Beside the driver's legs, a flying car's footwell is open to the front wheel houses. One wall a side must keep out water, stones and the turning tyre's dirt. Datum: x forward from mid-wheelbase, z up from the ground.

- It lies against the inner faces of two 30 mm frame tubes, a brace from (534, 195) up to (680, 555) and a level rail at z 555 from x 635 forward, with 1.5 mm between their faces and the neighbouring sheets' edges.
- Pilots for 4.2 screws: (578, 303), (651, 483), (760, 555).
- Below is a foot plate, its top at z 214; behind x 600 its edge stops 1 short of the wall's inner face. Ahead is a toe board at x 805, whose roof is at z 575.
- Behind, a heel board slopes from (347.5, 387.5) to (478, 214).
- Above that, the cabin floor's underside is at z 385, and a firewall rises from (411, 384.5) to (534, 575).
- Shoes will knock it.
- Ten a year, five for each side.

Only 1.5 mm is free between the tubes and the other sheets, so the wall is a flat 1 mm sheet of 5052-H32. The tubes take a knock only where they lie behind it. On them alone, the lower front corner stands free, 228 from the brace. A push of F newtons on a square corner loads the sheet with F/2 N mm per mm of width, which is 3F MPa at 1 mm thick, so about 64 N reaches the yield of 193 MPa and the corner stays bent. So aluminium angles 15 x 15 x 1.5 hold every edge that no tube backs. Inside the footwell they lie along the foot plate, the heel board, the toe board and, behind the upper rail, its roof; on the wheel side along the cabin floor and firewall. Closed-end aluminium blind rivets of 4, which let no water through their cores, at most 60 apart, hold them to the wall and to the next sheet, which is drilled through the angle on fitting. Each angle ends 8 past its last rivets in the wall, which keeps it clear of the flanges on the foot plate.

The widest bay between rivets and brace is then 188 across. A shoe's toe 50 across loads its middle with 0.48F x (1.33 ln(94/25) + 1), or 1.3F MPa, so it yields at about 147 N. A harder kick leaves a shallow dent there, but the edges hold: 500 N beside one gives its two nearest rivets 250 N each, and a rivet holds about 1000 N. The wall is laser-cut and has no folds, so the same piece turned over serves the other side.

The outline is the footwell's own side view, 458 long and 360 high. It stays 0.5 off the foot plate, the cabin floor and the firewall, and ends 1 behind the toe board's front face, which takes up small weld errors in the frame. A welded frame is easily 1 out, and an edge that binds is then filed back. At the heel it does the reverse: it runs about 3 to 5 mm past the sloping board, which laps that joint but leaves 0.5 between the board's edge and the wall. Left open, the slits round the wall, 0.5 to 1 wide, let water in. So the angles are bedded in polyurethane sealant, and a bead of it fills the slits wherever no angle lies, as along the roof above the upper rail.

Three 4.8 holes take the screws from the cabin side, two into the sloping brace and one into the upper rail. The 23 holes of 4.1 are for the angles' rivets, and lie clear of the tubes. The outer corners are rounded so they don't cut hands during fitting.

The model, in FreeCAD:

```python
"""Footwell wall, laid flat: x is the car's x, y is the car's z, and the thickness runs along z."""

import math
import FreeCAD as App
import Part
from FreeCAD import Vector

WHEELBASE = 1640
AXLE_X = WHEELBASE / 2
BELT_Z = 790
PILLAR_LEAN = 11
SILL_SCREW_Z = 340
TUBE = 30
LOW_Z = 195
SILL_Z = 370
UPPER_Z = 555
WAIST_Z = 725
BAY_X = 534
BRACE_X = 680
FLOOR_X = (-345, 346, 411)
FLOOR_T = 2.5
FOOT_PLATE_T = 4
LINER_T = 1
FOOTWELL_TOP_Z = 575
HEEL_ANGLE = 53


def pillar_x(z):
    return -487 - (z - BELT_Z) * math.tan(math.radians(PILLAR_LEAN))


def outline(corners):
    """A face through corners (u, v) or (u, v, radius)."""
    radii = [c[2] if len(c) > 2 else 0 for c in corners]
    points, edges, ends = [Vector(c[0], c[1], 0) for c in corners], [], []
    for a, p, b, r in zip(points[-1:] + points, points, points[1:] + points[:1], radii):
        u, v = (a - p).normalize(), (b - p).normalize()
        half = u.getAngle(v) / 2
        ends.append((p + u * (r / math.tan(half)), p + (u + v).normalize() * (r / math.sin(half) - r), p + v * (r / math.tan(half))))
    for (a, middle, b), following, r in zip(ends, ends[1:] + ends[:1], radii):
        if r:
            edges.append(Part.Arc(a, middle, b).toShape())
        if (following[0] - b).Length > 1e-6:
            edges.append(Part.LineSegment(b, following[0]).toShape())
    return Part.Face(Part.Wire(edges))


SILL_SCREW_X = -pillar_x(SILL_SCREW_Z)


def on_slope(point, angle, z):
    """Where a line through point (x, z) that rises forward at angle reaches height z."""
    return Vector(point[0] + (z - point[1]) / math.tan(math.radians(angle)), 0, z)


def rising(angle):
    return Vector(math.cos(math.radians(angle)), 0, math.sin(math.radians(angle)))


FRONT_STAY_ANGLE = 57
FRONT_STAY = (SILL_SCREW_X, SILL_SCREW_Z)
END = TUBE / 2
WAIST, BRACE_WAY = on_slope(FRONT_STAY, FRONT_STAY_ANGLE, WAIST_Z), Vector(BRACE_X - BAY_X, 0, UPPER_Z - LOW_Z)
FOOTWELL_SCREWS = [*(Vector(BAY_X, 0, LOW_Z) + BRACE_WAY * share for share in (0.3, 0.8)), Vector(760, 0, UPPER_Z)]


def sheet(corners, thickness, holes):
    """A flat blank; holes (x, y, diameter)."""
    blank = outline(corners).extrude(Vector(0, 0, thickness))
    return blank.cut([Part.makeCylinder(diameter / 2, thickness + 2, Vector(x, y, -1)) for x, y, diameter in holes])


DECK_Z = LOW_Z + END
FLOOR_Z = SILL_Z + END + FLOOR_T
FOOTWELL_Z = DECK_Z + FOOT_PLATE_T
TOE_X = AXLE_X - END
HEEL_TOP_X = FLOOR_X[1] + 1.5
HEEL_L = (FLOOR_Z - FOOTWELL_Z) / math.sin(math.radians(HEEL_ANGLE))
HEEL_X = HEEL_TOP_X + HEEL_L * math.cos(math.radians(HEEL_ANGLE))
FIREWALL = WAIST + rising(90 + FRONT_STAY_ANGLE) * END  # on the front stays


def on_firewall(down, out=0):
    """The point that lies down the firewall's slope and out from its face."""
    return FIREWALL - rising(FRONT_STAY_ANGLE) * down + rising(90 + FRONT_STAY_ANGLE) * out


def down_firewall(z):
    return (FIREWALL.z - z) / math.sin(math.radians(FRONT_STAY_ANGLE))


def under_firewall(z, gap):
    return on_firewall(down_firewall(z)).x + gap / math.sin(math.radians(FRONT_STAY_ANGLE))


foot, ear = FOOTWELL_Z + 0.5, FLOOR_Z - FLOOR_T - 0.5
corners = [(FLOOR_X[1], ear, 1), (HEEL_X - 6, foot, 3), (TOE_X - 1, foot, 3), (TOE_X - 1, FOOTWELL_TOP_Z, 3), *((under_firewall(z, 0.5), z, 3) for z in (FOOTWELL_TOP_Z, ear))]

# Angles 15 x 15 x 1.5, bedded in sealant, hold the edges that no tube backs
RIVET_HOLE, RIVET_IN = 4.1, 9  # for blind rivets of 4; from the next sheet's face
HEEL_RIVETS = [Vector(HEEL_TOP_X, 0, FLOOR_Z) + rising(-HEEL_ANGLE) * s + rising(90 - HEEL_ANGLE) * (LINER_T + RIVET_IN) for s in range(40, 206, 55)]
FIREWALL_RIVETS = [on_firewall(u, -RIVET_IN) for u in range(215, 396, 60)]
RIVETS = [
    *((x, FOOTWELL_Z + RIVET_IN) for x in range(515, 756, 60)),  # foot plate, on both sides of the brace
    *((TOE_X - LINER_T - RIVET_IN, z) for z in range(230, 531, 60)),  # toe board, below the upper rail
    *((x, FOOTWELL_TOP_Z - LINER_T - RIVET_IN) for x in (555, 615)),  # its roof, behind the upper rail
    *((x, FLOOR_Z - FLOOR_T - RIVET_IN) for x in (368, 400)),  # cabin floor
    *((p.x, p.z) for p in HEEL_RIVETS + FIREWALL_RIVETS)]

result = sheet(corners, LINER_T, [*((p.x, p.z, 4.8) for p in FOOTWELL_SCREWS), *((*p, RIVET_HOLE) for p in RIVETS)])
Part.show(result)
```
